- Roof of a quadcopter body, on which a battery of 11 N is strapped.
- Datum: centre of the four rotors, nose toward -y; mm.
- It rests on eight posts with M3 threads at (±16, -151), (±25.5, -66), (±24, 11) and (±16, 84).
- Two upright camera plates, x = 9.5 to 12 on each side, reach its underside from y = -101 to -68. A tab on each rises 2 mm further from y = -92 to -82. The roof must press on their shoulders.
- Two 5.2 mm battery leads at x = ±3.6 rise past its level from y = 84 rearward.
- An action-camera bracket needs M3 holes near the nose.
- Propeller discs of 127 mm radius, centred at (±153.8, ±153.8), sweep just above its level.
- Flight loads reach 2 g with the craft's 4 kg payload, and 6 g without it. The posts also strain it when a rotor pulls its full 42 N on its arm below. 3,000 a year, at low cost.

A flat roof with many holes suits routed sheet, and phenolic laminate keeps it cheap. The longest loaded span is 77 mm between the middle posts. At 6 g the battery would give 66 x 77 / 4 = 1271 N mm if it all bore at mid-span. With 22 mm of net width at the slots, a 2 mm plate would then see 87 MPa, close to the 100 MPa or so at which such laminate breaks. But a battery of this weight is longer than the span. Spread evenly, it gives at most 66 x 77 / 8 = 635 N mm, or 43 MPa. The tail span, 73 mm with 20 mm of net width, sees 45 MPa, so 2 mm is enough for the battery. What the posts add at full thrust is still to be tested.

The camera tabs enter slots of 4.3 x 20 mm. These are shorter than the 33 mm shoulders, so the plate bears on both ends of each shoulder and clamps it. A hollow in the tail edge, down to y = 69, lets the battery leads rise.

Four ears at (±21, -131) and (±27.5, -101) take the bracket; there is one more M3 hole at (0, -105). The front ears stop 3 mm short of the propeller discs. Twelve slanted slots along the middle take out about 2 g.

CAD program (FreeCAD, mm):

```python
"""Top plate."""

import math

import FreeCAD as App
import Part
from FreeCAD import Vector

TOP_T = 2
M3_CLEAR = 3.2
CORNER_R = 1.2
NOSE_POST, FRONT_POST, REAR_POST, TAIL_POST = (16, -151), (25.5, -66), (24, 11), (16, 84)
MOUNT_EARS = [(21, -131), (27.5, -101)]  # for an action camera; the front pair stands 3 mm clear of the propellers' discs
CHEVRON_Y, CHEVRON_PITCH, CHEVRON_L, CHEVRON_RAKE = -58, 21.8, 10, 8
CHEVRON_SPANS = [(4.5, 12.5)] * 3 + [(4, 10)] * 3
ROOF_SLOT, ROOF_SLOT_W, ROOF_SLOT_L = (11.5, -84.5), 4.3, 20


def both(*points):
    """Places on the +x side with their mirror images."""
    return [(side * x, y) for x, y in points for side in (1, -1)]


def mirrored(half):
    """A whole outline from its +x half, listed from nose to tail."""
    return half + [(-x, *rest) for x, *rest in reversed(half) if x]


def joined(arcs):
    """The face inside arcs (start, middle, end) joined by straight lines."""
    edges = []
    for (start, middle, end), (onward, _, _) in zip(arcs, arcs[1:] + arcs[:1]):
        edges += [Part.Arc(start, middle, end).toShape(), Part.LineSegment(end, onward).toShape()]
    return Part.Face(Part.Wire(edges))


def belt(circles):
    """The face inside a taut line that runs anticlockwise round circles (x, y, r); a negative r is a hollow of the outline."""
    headings = []
    for (x0, y0, r0), (x1, y1, r1) in zip(circles, circles[1:] + circles[:1]):
        headings.append(math.atan2(y1 - y0, x1 - x0) - math.asin((r1 - r0) / math.hypot(x1 - x0, y1 - y0)))
    arcs = []
    for (x, y, r), before, after in zip(circles, headings[-1:] + headings[:-1], headings):
        # the line turns left round a circle and right round a hollow
        turn = (after - before) % (2 * math.pi) if r > 0 else -((before - after) % (2 * math.pi))
        arcs.append([Vector(x + r * math.sin(a), y - r * math.cos(a), 0) for a in (before, before + turn / 2, before + turn)])
    return joined(arcs)


def rounded(corners, radius=CORNER_R):
    """A polygon with every corner rounded."""
    points = [Vector(x, y, 0) for x, y in corners]
    arcs = []
    for previous, corner, following in zip(points[-1:] + points[:-1], points, points[1:] + points[:1]):
        back = (previous - corner).normalize()
        ahead = (following - corner).normalize()
        half_angle = back.getAngle(ahead) / 2
        setback = radius / math.tan(half_angle)
        middle = corner + (back + ahead).normalize() * (radius / math.sin(half_angle) - radius)
        arcs.append((corner + back * setback, middle, corner + ahead * setback))
    return joined(arcs)


def pair(corners, radius=CORNER_R):
    """A window on the +x side and its mirror image."""
    return [rounded([(side * x, y) for x, y in corners], radius) for side in (1, -1)]


def holes(places, diameter):
    """Round holes through the plate."""
    return [Part.makeCylinder(diameter / 2, TOP_T, Vector(x, y, 0)) for x, y in places]


def chevrons():
    """The corners of the slanted slots along the middle."""
    slots = []
    for row, (inner, outer) in enumerate(CHEVRON_SPANS):
        y = CHEVRON_Y + row * CHEVRON_PITCH - (CHEVRON_L + CHEVRON_RAKE) / 2
        slots += [[(s * inner, y), (s * outer, y + CHEVRON_RAKE), (s * outer, y + CHEVRON_RAKE + CHEVRON_L), (s * inner, y + CHEVRON_L)] for s in (1, -1)]
    return slots


outline = belt(mirrored([
    (0, -126, -11), (12, -135, -4), (*NOSE_POST, 4.2), (*MOUNT_EARS[0], 4.5), (24, -121, -4.5), (24, -111.5, -4.5),
    (*MOUNT_EARS[1], 5.2), (25, -90, -5.5), (24, -75.5, -4.5), (*FRONT_POST, 4.5), (23.5, -56.5, -4.5), (23.5, 1.5, -4.5),
    (*REAR_POST, 4.5), (24, 24, -8), (22, 63, -6), (16.5, 74, 3.8), (*TAIL_POST, 4.2), (0, 79, -10)]))

windows = [rounded(slot) for slot in chevrons()]
windows += pair([(7, -111), (15.5, -111), (10.5, -100), (6.5, -106)], 1.5)
windows.append(rounded([(-4, -98), (4, -98), (4, -85), (0, -88), (-4, -85)]))
x, y = ROOF_SLOT
dx, dy = ROOF_SLOT_W / 2, ROOF_SLOT_L / 2
windows += pair([(x - dx, y - dy), (x + dx, y - dy), (x + dx, y + dy), (x - dx, y + dy)])  # the camera plates' upper tabs stand in these

thickness = Vector(0, 0, TOP_T)
cutters = [window.extrude(thickness) for window in windows]
cutters += holes(both(NOSE_POST, FRONT_POST, REAR_POST, TAIL_POST, *MOUNT_EARS) + [(0, -105)], M3_CLEAR)
plate = outline.extrude(thickness).cut(cutters)

result = plate
Part.show(result)
```
